A pivot for the pawl that holds a hand hoist's load. All positions are from the frame's middle plane.

- The frame's two cheeks have reamed 14 mm bores. Their inner faces are at ±36 mm and their outer faces at ±43 mm.
- The pawl's bore is 14.15 mm and sits from 19.5 to 35.5 mm. It pushes square to the shaft with 4.65 kN, centred at 24.5 mm.
- The pawl must not drift toward the middle, where a drum flange turns at 17 mm.
- The shaft is pushed in from the negative side and must stay in place. Its ends may stand out past the cheeks by 1 mm at most.
- A service shop should be able to take it out.
- Rain and grit; the pawl rocks at every tooth.
- 5,000 a year.

Clips do both locating jobs and come off again for service.

- **Shaft:** 13.96 mm in diameter and 86 mm long, flush with the cheeks, with 0.5 mm chamfers.
- **Grooves:** two, 12 mm in diameter, for DIN 6799 clips. One clip sits just inside the far cheek. The other sits behind the pawl, from 18.0 to 19.3 mm, and keeps the pawl off the flange. Between them they stop the shaft both ways.
- **Strength:** the weakest section is the groove beside the pawl. The far cheek carries 4,650 × 11.5 / 72 = 743 N, and 743 × 54.6 / 170 gives about 240 MPa.
- **Material:** 42CrMo4, hardened and tempered, which leaves ample margin at the groove's sharp corners and resists wear from the rocking pawl. It is turned and grooved, hardened, ground and phosphated.

The model, in OpenSCAD:

```openscad
// Holding pawl shaft.

$fn = 96;

PLAY = 0.04;  // off a shaft that runs in a reamed hole
END_PLAY = 0.5;  // to a face that is left as cast
END_CHAMFER = 0.5;
FRAME_HALF = 43;
CHEEK = 7;
INSIDE = FRAME_HALF - CHEEK;
RATCHET_BACK = 17;
PAWL_BACK = RATCHET_BACK + 2.5;
HOLD_SHAFT_D = 14;
CLIP = [12, 23, 1.3];  // DIN 6799: groove, outside, thickness
HOLD_CLIPS = [-INSIDE + END_PLAY, PAWL_BACK - 1.5];
d = HOLD_SHAFT_D;
start = -FRAME_HALF;
end = FRAME_HALF;
grooves = HOLD_CLIPS;
lead = END_CHAMFER;
eps = 0.01;

module pin() {
    r = (d - PLAY) / 2;
    rotate_extrude()
        polygon([
            [0, start],
            [r - lead, start],
            [r, start + lead],
            [r, end - END_CHAMFER],
            [r - END_CHAMFER, end],
            [0, end]
        ]);
}

module groove() {
    width = CLIP[2] + 0.05;
    translate([0, 0, -0.025])
        difference() {
            cylinder(r = d, h = width);
            translate([0, 0, -eps])
                cylinder(d = CLIP[0], h = width + 2 * eps);
        }
}

difference() {
    pin();
    for (z = grooves)
        translate([0, 0, z])
            groove();
}
```
